Two optical slot sensors tell the controller where the pressing slide's travel ends. Something on the slide has to interrupt them.

Datum: midway between two M3 threads, 10 mm apart, on a flat front face of the slide's nut housing; x to the left as you face it, z up. The housing is 31 mm wide there, and the face 27 between its rounded edges.
- The slide travels 100 mm.
- With the slide at the top, the upper sensor's beam is at z 7.7. With it at the bottom, the lower beam is at z -7.7.
- Each must switch 0.7 mm past the end of travel.
- Both sensor slots are 5 mm wide, open toward the housing and run from x 21.5 to 30.5. Their middle lies 0.8 mm in front of the face.

There is no load but its own weight. Dry, inside a hood. 60 a year.

A flat strip is enough, since the slots' middle lies just in front of the mounting face. Cut from 1.52 mm steel, the strip's own middle falls at 0.76 mm, so it runs central with 1.7 mm free on each side and needs no bend.

The switching points set its height. The beams are 7.7 mm from the datum and must break 0.7 mm past the end, so the edges lie at ±7 and the strip is 14 high.

It reaches to x 27. That is 5.5 mm into the slots and 3.5 mm short of their bottom. The other end stops at x -10, just past the second screw.

The laser cuts outline and both 3.4 mm holes in one go. The steel is tumbled to take off the burrs, then blackened.

The part in FreeCAD (millimetres):

```python
"""Z flag. The brief's datum lies at x 0, y 74, z 160.5; y points out of the housing's face."""

import FreeCAD as App
import Part
from FreeCAD import Vector

SHEET = 1.52
CLEAR = {3: 3.4, 4: 4.5, 5: 5.5, 8: 9, 10: 11}  # ISO 273 medium
NUT_BLOCK_Z = (151.5, 169.5)
NUT_BLOCK_Y = 74
NUT_MID = sum(NUT_BLOCK_Z) / 2
Z_FLAG, Z_FLAG_H, Z_FLAG_SCREWS = (-10, 27), 14, (-5, 5)

flag = Part.makeBox(
    Z_FLAG[1] - Z_FLAG[0], SHEET, Z_FLAG_H,
    Vector(Z_FLAG[0], NUT_BLOCK_Y, NUT_MID - Z_FLAG_H / 2),
)
corners = [e for e in flag.Edges if e.BoundBox.YLength > SHEET / 2]
flag = flag.makeFillet(1, corners)

holes = [
    Part.makeCylinder(CLEAR[3] / 2, SHEET + 2, Vector(x, NUT_BLOCK_Y - 1, NUT_MID), Vector(0, 1, 0))
    for x in Z_FLAG_SCREWS
]
flag = flag.cut(holes)

result = flag
Part.show(result)
```
